We need 10,000 a year of the upright conductor that carries current through a furnace roof to a hot loop and holds the loop up. Heights are measured down from its top end, on its axis.

- 0 to 45 mm: a spring clip with a braid, made for 12 mm ±0.15. It must stay below 300 °C and needs a conducting surface.
- 45 to 75 mm: a holder for 12 mm round rod.
- From 75 mm: a roof 100 to 125 mm thick, with a 15 mm hole. Any thinner section must lie below the roof.
- Lower end: at most 245 mm down. It meets the loop's coaxial end, a 6 mm MoSi2 rod that swells to 6.3 mm over its last 2 mm at the joint.
- Current 128 A, with at most 115 W lost in this part.
- Hanging load 0.2 N.
- Lower end at about 1700 °C in air; top in room air.

The lower end sees 1700 °C in air and must weld to an MoSi2 rod, so this part is MoSi2 too. The holder sets 12 mm. At a mean 2 Ω·mm²/m that gives about 5 mΩ and 80 W, still to be tested; 6 mm throughout would lose some 260 W.

A length of 225 mm leaves 25 mm below the thickest roof. There the rod necks to 6 mm for 10 mm, so that equal faces meet at the weld. A hollow arc then opens to 12 mm at 20 mm from the end, with a 2 mm radius on the shoulder, which avoids a notch in brittle material. The weld's upset makes the last 2 mm swell to 6.3 mm.

The rod is extruded, necked while soft and fired. Its silica skin insulates, so the top 45 mm is ground to 11.7 mm for 0.15 mm of sprayed aluminium, which restores 12 mm. The tip has a 0.3 mm chamfer.

The part in FreeCAD (millimetres):

```python
"""Terminal. The cold end as welded, with the seat for its aluminium."""

import math

import FreeCAD as App
import Part
from FreeCAD import Vector

ROD_D = 6
TERMINAL_D = 12
TERMINAL_L = 225        # weld to tip
WELD_D = 6.3            # the upset that the butt welder raises on the plain rods
SWELL_L = 2             # to each side of the seam
NECK_L = 10             # weld to the start of the hollow taper
TAPER_L = 20            # weld to the shoulder
SHOULDER_R = 2
CONTACT_L = 45          # aluminised band for a size 6/12 strap and clip
CONTACT_COAT = 0.15     # sprayed aluminium, which brings the band back to 12 mm
CONTACT_Z = TERMINAL_L - CONTACT_L
SEAT_D = TERMINAL_D - 2 * CONTACT_COAT      # ground bare under the aluminium
TIP_CHAMFER = 0.3


def arc(center, start, end):
    """The shorter arc about center from start to end."""
    middle = (start - center) + (end - center)
    middle.normalize()
    return Part.Arc(start, center + middle * (start - center).Length, end).toShape()


def necked_rod():
    """The plain terminal rod along Z, the end of its neck on z = 0."""
    # the hollow taper leaves the neck tangentially, so its centre is level with the neck's end
    step = (TERMINAL_D - ROD_D) / 2
    taper_r = (step ** 2 + (TAPER_L - NECK_L) ** 2) / (2 * step)
    taper_center = Vector(ROD_D / 2 + taper_r, 0, NECK_L)

    # the shoulder's rounding touches both the taper and the full diameter
    shoulder_x = TERMINAL_D / 2 - SHOULDER_R
    rise = math.sqrt((taper_r + SHOULDER_R) ** 2 - (taper_center.x - shoulder_x) ** 2)
    shoulder_center = Vector(shoulder_x, 0, NECK_L + rise)

    neck_end = Vector(ROD_D / 2, 0, NECK_L)
    taper_end = taper_center + (shoulder_center - taper_center) * (taper_r / (taper_r + SHOULDER_R))
    shoulder_end = shoulder_center + Vector(SHOULDER_R, 0, 0)

    neck = Part.makePolygon([Vector(0, 0, TERMINAL_L), Vector(0, 0, 0),
                             Vector(ROD_D / 2, 0, 0), neck_end])
    taper = arc(taper_center, neck_end, taper_end)
    shoulder = arc(shoulder_center, taper_end, shoulder_end)
    body = Part.makePolygon([shoulder_end, Vector(TERMINAL_D / 2, 0, TERMINAL_L),
                             Vector(0, 0, TERMINAL_L)])
    outline = Part.Wire(neck.Edges + [taper, shoulder] + body.Edges)
    return Part.Face(outline).revolve(Vector(0, 0, 0), Vector(0, 0, 1), 360)


terminal = necked_rod()
terminal = terminal.fuse(Part.makeCone(WELD_D / 2, ROD_D / 2, SWELL_L)).removeSplitter()

band = Part.makeCylinder(TERMINAL_D, CONTACT_L, Vector(0, 0, CONTACT_Z))
seat = Part.makeCylinder(SEAT_D / 2, CONTACT_L, Vector(0, 0, CONTACT_Z))
terminal = terminal.cut(band.cut(seat)).removeSplitter()

tip = [e for e in terminal.Edges if abs(e.CenterOfMass.z - TERMINAL_L) < 0.01]
terminal = terminal.makeChamfer(TIP_CHAMFER, tip)

result = terminal
Part.show(result)
```
